A small lobby robot needs a bracket that hangs a pivot under its chassis plate. Two of them carry the sprung links of the driven wheels, and four carry anti-tip rollers; one design has to do both. We need 1,200 a year.

Take the plate's underside as zero. The pivot axis lies 50.5 mm below it, across the direction of travel. The pivot is a shoulder screw, 10 mm across and 40 mm long in the shoulder, with an M8 nut. Link and roller are both 31 mm wide at the hub and must turn freely. The roller is 65 mm across and 25 wide. The plate has two M5 threads, 20 mm apart along the direction of travel, centred over the axis.

Worst load: 540 N on a tyre 50 mm to the side of the link, a twist of 27 N m about the direction of travel. Floors are mopped. Stay within 66 mm below the plate, to clear the floor.

The hub is 31 mm wide and the screw's shoulder is 40 long. A U of 4 mm steel fits both: 32 mm inside, so 0.5 mm of play at each side, and 40 outside, so the nut clamps up on the shoulder and doesn't pinch the legs.

I bend it from 32 mm flat bar, which needs no cut outline. Bending would spoil the line of two holes made beforehand, so they are drilled afterwards in a jig and the 10 mm pivot is reamed through both legs in one pass. Zinc plating deals with the wet floor.

The 27 N m twist becomes 27,000/36 = 750 N, up on one leg and down on the other. The pulled leg bends the base over the 13 mm between its middle and the washer's edge: 750 x 13 / (32 x 4²/6) = 114 N/mm², about half of the steel's yield.

The legs end 11 mm below the axis, 61.5 mm under the plate. Two 5.5 mm holes take the M5 screws.

CAD program (CadQuery, mm):

```python
"""Pivot bracket. z is the height above the floor: the plate's underside lies at 86, and the pivot axis at 35.5. y runs along the direction of travel."""

import cadquery as cq

CLEAR = {3: 3.4, 4: 4.5, 5: 5.5, 6: 6.6, 8: 9}  # ISO 273 clearance holes
CHASSIS_Z = 86
ROLLER_D = 65
ROLLER_LIFT = 3
PIVOT_Z = ROLLER_D / 2 + ROLLER_LIFT
PIVOT_D = 10
PIVOT_L = 40
BRACKET_T = 4
BRACKET_PITCH = 20
BRACKET_W, BRACKET_EYE = 32, 11
BRACKET_FOOT = PIVOT_Z - BRACKET_EYE
BRACKET_H = CHASSIS_Z - BRACKET_FOOT
BRACKET_SCREWS = [(0, side * BRACKET_PITCH / 2) for side in (-1, 1)]

# sheet of thickness BRACKET_T, bent with an inside radius of BRACKET_T
inside = (
    cq.Workplane("XY", origin=(0, 0, BRACKET_FOOT))
    .box(PIVOT_L - 2 * BRACKET_T, BRACKET_W, BRACKET_H - BRACKET_T, centered=(True, True, False))
    .edges("|Y and >Z")
    .fillet(BRACKET_T)
)
pivot_holes = (
    cq.Workplane("YZ", origin=(0, 0, PIVOT_Z))
    .circle(PIVOT_D / 2)
    .extrude(PIVOT_L, both=True)
)

result = (
    cq.Workplane("XY", origin=(0, 0, BRACKET_FOOT))
    .box(PIVOT_L, BRACKET_W, BRACKET_H, centered=(True, True, False))
    .edges("|Y and >Z")
    .fillet(2 * BRACKET_T)
    .cut(inside)
    .cut(pivot_holes)
    .faces(">Z")
    .workplane(origin=(0, 0, CHASSIS_Z))
    .pushPoints(BRACKET_SCREWS)
    .hole(CLEAR[5], 2 * BRACKET_T)
)
```
